Buyers clip a 150 g action camera on the nose of a small drone. This part joins the camera to the 1.5 mm metal roof. Datum: the roof's top face, with y = 0 on the line of the two front posts and y pointing aft.

- The posts take M2.5 screws at x = ±14.6.
- Two roof windows begin at y = 10.9 and lie between x = ±1.5 and ±9.8. Their rear edges run from (±1.5, 18.8) to (±7.6, 22.6), with a rib behind, 3.3 mm wide measured fore and aft.
- Keep a circle of 9.6 mm radius about (0, -2.1) open for the flight camera.
- The action camera has two 3 mm fingers at 6.2 mm pitch, reaching 7.5 mm past an M5 cross screw. Tilt is set by hand.
- Loads at the cross screw: 20 N forward in a bump, 4.5 N down in a climb.
- It should give in a crash rather than break. 2,000 a year.

A bump tips the camera forward, so the tail of the mount wants to lift while the screws sit at the front. With the cross hole 11.6 mm up, 20 N makes 232 N mm. Two hooks under the tail, about 22 mm behind the screws, take 11 N together. They drop through the roof windows, slide 3 mm aft and reach 2.6 mm under the rib, 0.1 mm tight on the sheet.

The part is moulded in TPU, which gives in a crash. The base is 3 mm thick and cut back round the flight camera's circle.

Three lugs stand on it: a 2.9 mm one in the middle and two outer ones about 4.7 mm thick, with 3.3 mm gaps at the cross hole. The gaps widen upward for the mould. The outer lugs are flat, so the M5 nut needs a spanner. How far the soft lugs sway, and how well they hold the tilt, is to be tested.

The part in CadQuery (millimetres):

```python
"""Action camera mount."""

from math import acos, atan2, cos, hypot, radians, sin, tan
import cadquery as cq

END_POST_X = 14.6
END_POST_Y = 81.4
TOP_T = 1.5
LEAD_IN = 0.3  # half the chamfer on the hooks
SCREW_HOLE = 2.7
CORNER_R = 1
END_WINDOW = [(1.5, 62.6), (7.6, 58.8), (9.8, 66), (9.8, 80.3), (1.5, 76.2)]
NOTCH_R, NOTCH_Y = 9.6, 83.5
DRAFT = 0.65
GRIP = 0.1  # the gap over the hooks' toes is this much less than the roof's thickness
MOUNT_T, MOUNT_BLEND, MOUNT_EDGE, LUG_EDGE = 3, 2.5, 0.7, 0.5
MOUNT_OUTLINE = [(0, 29.6), (9.8, 29.6), (14.2, 13.4), (14.4, 4.2), (17.9, 1.6), (17.4, -4.2), (0, -1.4)]
LUG_Y, LUG_Z, LUG_R, LUG_FOOT = 15, 11.6, 7.2, ((1.4, 2.5), (29.3, 2))
LUGS_W, MID_LUG_T, LUG_GAP = 18.8, 2.9, 3.3  # GoPro fingers of 3 mm at a pitch of 6.2
LUG_HOLE = 5.1  # both outer lugs are flat, with no nut trap: the buyer's M5 x 25 screw and nut clamp them
HOOK_X, HOOK_L, HOOK_PLAY = (2.2, 6.2), 4.5, 0.2  # two hooks hold the tail down through the top plate's nose windows
HOOK_REACH, HOOK_T = 2.8, 2.5  # their toes, under the rib behind those windows


def touch(foot, way):
    """The point at which the line from a foot meets the lugs' round head."""
    dy, dz = foot[0] - LUG_Y, foot[1] - LUG_Z
    angle = atan2(dz, dy) + way * acos(LUG_R / hypot(dy, dz))
    return (LUG_Y + LUG_R * cos(angle), LUG_Z + LUG_R * sin(angle))


def hook():
    """One hook under the mount; its throat follows the slanted end of the nose window."""
    (x0, y0), (x1, y1) = END_WINDOW[:2]
    slant = (y0 - y1) / (x1 - x0)
    throat = END_POST_Y - y0 + (HOOK_X[0] - x0) * slant - HOOK_PLAY
    heel, tip, upper, lower = throat - HOOK_L, throat + HOOK_REACH, GRIP - TOP_T, -TOP_T - HOOK_T
    width = HOOK_X[1] - HOOK_X[0]
    lead = 2 * LEAD_IN
    side = (
        cq.Workplane("YZ", origin=(HOOK_X[0], 0, 0))
        .polyline([
            (heel, 0), (heel, lower + lead), (heel + lead, lower),
            (tip - lead, lower), (tip, lower + lead),
            (tip, upper - lead), (tip - lead, upper),
            (throat, upper), (throat, 0),
        ])
        .close()
    )
    solid = cq.Solid.extrudeLinear(side.val(), [], cq.Vector(width, width * slant, 0))
    return cq.Workplane(obj=solid)


# the flight camera looks up through the notch
notch = cq.Workplane(cq.Plane(origin=(0, END_POST_Y - NOTCH_Y, 0), xDir=(0, -1, 0), normal=(0, 0, 1)))

base = (
    cq.Workplane("XY")
    .polyline(MOUNT_OUTLINE[1:] + [(-x, y) for x, y in reversed(MOUNT_OUTLINE[1:-1])])
    .close()
    .extrude(MOUNT_T)
)
base = base.edges("|Z").filter(lambda e: 0 < e.Center().y < LUG_Y).fillet(MOUNT_BLEND)
base = base.edges("|Z").edges(">Y or <Y").fillet(CORNER_R)
base = base.cut(notch.circle(NOTCH_R).extrude(MOUNT_T))
base = (
    base.edges("|Z")
    .filter(lambda e: abs(e.Center().x) < NOTCH_R and e.Center().y < 0)
    .fillet(MOUNT_BLEND)
)
base = base.faces(">Z").edges().fillet(MOUNT_EDGE)

feet = LUG_FOOT
touches = [touch(foot, way) for foot, way in zip(feet, (-1, 1))]
lugs = (
    cq.Workplane("YZ", origin=(-LUGS_W / 2, 0, 0))
    .moveTo(*touches[0])
    .lineTo(*feet[0])
    .lineTo(feet[0][0], feet[1][1])
    .lineTo(*feet[1])
    .lineTo(*touches[1])
    .threePointArc((LUG_Y, LUG_Z + LUG_R), touches[0])
    .close()
    .extrude(LUGS_W)
)
lugs = lugs.faces("<X or >X").edges().filter(lambda e: e.Center().z > MOUNT_T).fillet(LUG_EDGE)

# the two slots open upward by their draft
slot = (
    cq.Workplane("XZ")
    .polyline([
        (way * (LUG_GAP / 2 + z * tan(radians(DRAFT))), LUG_Z + z)
        for way, z in ((-1, -LUG_Z), (1, -LUG_Z), (1, LUG_Z), (-1, LUG_Z))
    ])
    .close()
    .extrude(-2 * LUG_Y)
)
for way in (-1, 1):
    lugs = lugs.cut(slot.translate((way * (MID_LUG_T + LUG_GAP) / 2, 0, 0)))
lugs = lugs.cut(notch.circle(NOTCH_R + MOUNT_EDGE / 2).extrude(2 * LUG_Z))
lugs = lugs.cut(
    cq.Workplane("YZ", origin=(-LUGS_W, LUG_Y, LUG_Z)).circle(LUG_HOLE / 2).extrude(2 * LUGS_W)
)

screw_holes = (
    cq.Workplane("XY")
    .pushPoints([(-END_POST_X, 0), (END_POST_X, 0)])
    .circle(SCREW_HOLE / 2)
    .extrude(MOUNT_T)
)
mount = base.union(lugs).cut(screw_holes).union(hook()).union(hook().mirror("YZ"))

result = mount
```
